These are the sweeping blades of a robot vacuum's main brush, made as one piece on an aluminium tube 16 mm in diameter and 156 mm long. The tube's axis stands 18 mm above the floor when the blades just touch it, in a housing of 20 mm inside radius, and turns at 1,300 rpm with 0.05 N m. A guard lies under the housing; its opening is 30 mm wide, and its upper face is 10.5 mm below the axis. Both ends of the tube carry like caps, each with a driving tongue, and the roller comes out for cleaning. The suction throat opens over the middle 64 mm, so dirt from both ends has to travel inward. The brush rests on the floor with about 3 N, on hard floors as well as carpet, and should run evenly and quietly. Hair, grit and damp are normal. One is fitted to each of 30,000 robots a year.

The blades have to bend at every turn for years and stay bonded to the tube. Natural rubber stands bending and wear well, and curing it in the mould bonds it to the tube, which is first coated with a bonding primer.

A sleeve 1.5 mm thick covers the tube and carries six blades. They reach a radius of 18 mm, so they touch the floor, bend by about 1 mm under the brush's 3 N, and keep 2 mm from the housing. The upper edges of the guard's opening are only 0.3 mm from their tips, and 0.1 mm at its rounded corners; play in the bearing seats and the guard can use that up, so the blades may tick against them. The guard's designer is asked for a 1 mm chamfer all round these edges, which leaves 0.9 mm, and 0.7 mm at the corners. Each blade tapers from 1.8 mm just above its root to 1 mm at its tip, so it bends along its whole height and does not crease at the root. In a sharp corner with the sleeve, bending 1,300 times a minute would start cracks, so both sides of each root have a 1 mm radius.

Each blade twists by 45 degrees from the middle to either end, in a V whose ends lead. This moves dirt toward the throat, but only one way round: turned end for end, the roller's ends trail and push the dirt outward, and the like caps let it go in so. The caps' designer is asked for a second cap, without the 6 mm long tongue, for the end away from the drive, so that a roller put in wrongly does not turn. This cap is pressed into the end from which the blades' ends are seen to lie clockwise of their middles. With six blades 60 degrees apart, the twist also spreads each blade's contact over most of the gap to the next, so the roller does not hop. The twisted blades flex as they are stripped from the mould.

The model, in build123d, draws the sleeve and blades; the guard and the caps are pieces of their own:

```python
"""Roller blades. Six blades in a V, whose ends lead and sweep the dust to the middle.
Seen from +z, the end away from the drive, the roller turns clockwise."""

from build123d import *

ROLLER_R = 18
ROLLER_L = 156
TUBE_D = 16
BLADES = 6
BLADE_TWIST = -45
ROOT_R = 1  # a sharp corner would crack

# One side of a blade; its foot lies just under the sleeve's surface, which the root's radius meets at a shallow angle
side = [(TUBE_D / 2 + 0.6, 2), (TUBE_D / 2 + 1.27, 2), (TUBE_D / 2 + 1.46, 0.95), (ROLLER_R, 0.5)]
section = Face(Wire.make_polygon([(x, -y) for x, y in side] + side[::-1]))
section = section.fillet_2d(ROOT_R, section.vertices().sort_by(Axis.X)[4:6])  # the two corners between foot and blade
half = Solid.extrude_linear_with_rotation(section, (0, 0, 0), (0, 0, ROLLER_L / 2), BLADE_TWIST)
with BuildPart() as blades:
    Cylinder(TUBE_D / 2 + 1.5, ROLLER_L)
    with PolarLocations(0, BLADES, start_angle=7.5):
        add([half, half.mirror(Plane.XY)])
    Cylinder(TUBE_D / 2, ROLLER_L, mode=Mode.SUBTRACT)

result = blades.part
```
